When the robot's nut runner breaks a nut loose, something has to take the 4000 N m. I want an arm, rigid with the runner, that leans sideways on an abutment beside the nut.

It mounts on a flat pad parallel to the spindle, 195 from its axis. Coordinates on the pad are (sideways, up), with the spindle's plane at 0 and the socket's mouth at -192. The pad has M16 threads at (12, 70) and (12, 5), and holes for 16 mm hardened pins: a round one at (-20, -2), and at (42, 78) a diamond pin, relieved along the line between the two. Both stand out 27. From height 104 up, the runner's case overhangs the pad by 32. A tie plate lies against the arm's edge at -70 sideways, with an M12 screw at height 88, 20 out from the pad.

The arm must reach at least 20 mm past the socket's mouth. Reckon with 19 kN at height -200, from either side. It gets knocked about. Twenty a year or so.

I cut the arm from 40 mm S355 plate; at this number a forging die would never pay. Its middle plane is then 215 from the spindle, and 4000 N m becomes 18.6 kN at the tip.

The tip ends at -218, 26 past the socket's mouth. Both its edges run upright from about -160 down to -212, with corners of 6 below. Rounds of 60 would begin above the mouth. At -200 the edge would then lean 44 degrees from upright on one side and 52 on the other, so an abutment that low would also push the runner off its nut, with 18 to 24 kN before friction. At the lower pin the arm is about 104 wide and, less the pin's hole, bends at roughly 60 MPa. Below that, a window and a recess 7 deep take out weight. The two legs beside the window narrow to just over 30 and see roughly 100 MPa.

The pins, not the screws, carry the load. They stand 101 apart, so the tip's moment of 4.4 kN m puts some 44 kN on each. The direct push brings the lower pin to about 52 and eases the upper one to 36. But a diamond pin's lands are only 4.4 wide and bear over 24: that is 340 MPa, the plate's yield, and from either side. They would beat their hole loose. So I ask the runner's designer for a full round pin in that one's place, 16 m6 and standing out 27 like the other, which brings it to about 90 MPa. Two round pins forgive little error in their distance. The arm's holes are therefore bored 16.05, within 0.01, at the pad's measured spacing within 0.02. They then slide over both pins, and each arm stays with its own runner. The M16 heads are sunk 17 deep, out of harm's way.

A straight edge at -70 meets the tie plate, with an M12 thread in the middle of the thickness. The arm is painted.

The part in CadQuery (millimetres):

```python
"""Reaction arm."""

import math
import cadquery as cq

PITCH = {12: 1.75}  # ISO 261
CLEARANCE = {16: 17.5}  # ISO 273
CAP_HEAD = {16: (24, 14)}  # ISO 4762: head, key


def rounded(before, corner, after):
    """The start, middle and end of the arc at a corner (u, v, radius)."""
    at = cq.Vector(*corner[:2])
    a, b = (cq.Vector(*before[:2]) - at).normalized(), (cq.Vector(*after[:2]) - at).normalized()
    half, r = a.getAngle(b) / 2, corner[2]
    points = [at + a * (r / math.tan(half)), at + (a + b).normalized() * (r / math.sin(half) - r), at + b * (r / math.tan(half))]
    return [(p.x, p.y) for p in points]


def prism(shape, z, height):
    """Extrudes a list of rounded corners from the height z."""
    arcs = [rounded(shape[k - 1], p, shape[(k + 1) % len(shape)]) for k, p in enumerate(shape)]
    start, middle, end = arcs[0]
    sketch = cq.Workplane("XY", origin=(0, 0, z)).moveTo(*start).threePointArc(middle, end)
    for start, middle, end in arcs[1:]:
        sketch = sketch.lineTo(*start).threePointArc(middle, end)
    return sketch.close().extrude(height)


HEAD_CHEEK_Y = 70
REACTION_T = 40
REACTION_BOLTS = [(12, 70), (12, 5)]  # M16
REACTION_DOWELS = [(-20, -2), (42, 78)]  # they carry the runner's reaction
REACTION_WINDOW = [(-44, -76, 22), (-82, -170, 24), (-26, -194, 24), (0, -92, 22)]
REACTION_SEAT = [(-36, -34, 24), (-86, -88, 56), (-102, -182, 46), (8, -226, 46), (15, -92, 60), (30, -44, 20)]

# The tip's edges are upright where they lean on the abutment
shape = [(-HEAD_CHEEK_Y, 103, 3), (-HEAD_CHEEK_Y, 66, 12), (-42, 36, 50), (-45, -25, 80), (-98, -80, 70), (-110, -153, 60), (-110, -218, 6), (28, -218, 6), (28, -94, 120), (60, -8, 80), (66, 96, 8)]

arm = (
    prism(shape, 0, REACTION_T)
    .faces(">Z").workplane(origin=(0, 0, 0))
    .pushPoints(REACTION_BOLTS)
    .cboreHole(CLEARANCE[16], CAP_HEAD[16][0] + 2, 17)
    .cut(prism(REACTION_WINDOW, 0, REACTION_T))
    .cut(prism(REACTION_SEAT, REACTION_T - 7, 7))
)

# Keeper bolt: M12, tapped into the edge
thread_r, core = 12 / 2, round(12 - PITCH[12], 1) / 2
depth = 30 - 12 + 2 * PITCH[12]
drill_depth = depth + 3 * PITCH[12]
keeper_hole = (
    cq.Workplane("XY", origin=(-HEAD_CHEEK_Y, 88, REACTION_T / 2))
    .polyline([(0, 0), (0, thread_r), (depth, thread_r), (depth, core), (drill_depth, core), (drill_depth + 0.6 * core, 0)])
    .close()
    .revolve(360, (0, 0, 0), (1, 0, 0))
)
arm = arm.cut(keeper_hole)

# Dowel holes: bored at the pad's measured spacing, to slide over two full round pins
dowel_r, dowel_depth = 16.05 / 2, 28
dowel_hole = (
    cq.Workplane("XZ")
    .polyline([(0, 0), (dowel_r, 0), (dowel_r, dowel_depth), (0, dowel_depth + 0.6 * dowel_r)])
    .close()
    .revolve(360, (0, 0, 0), (0, 1, 0))
)
for x, y in REACTION_DOWELS:
    arm = arm.cut(dowel_hole.translate((x, y, 0)))

result = arm
```
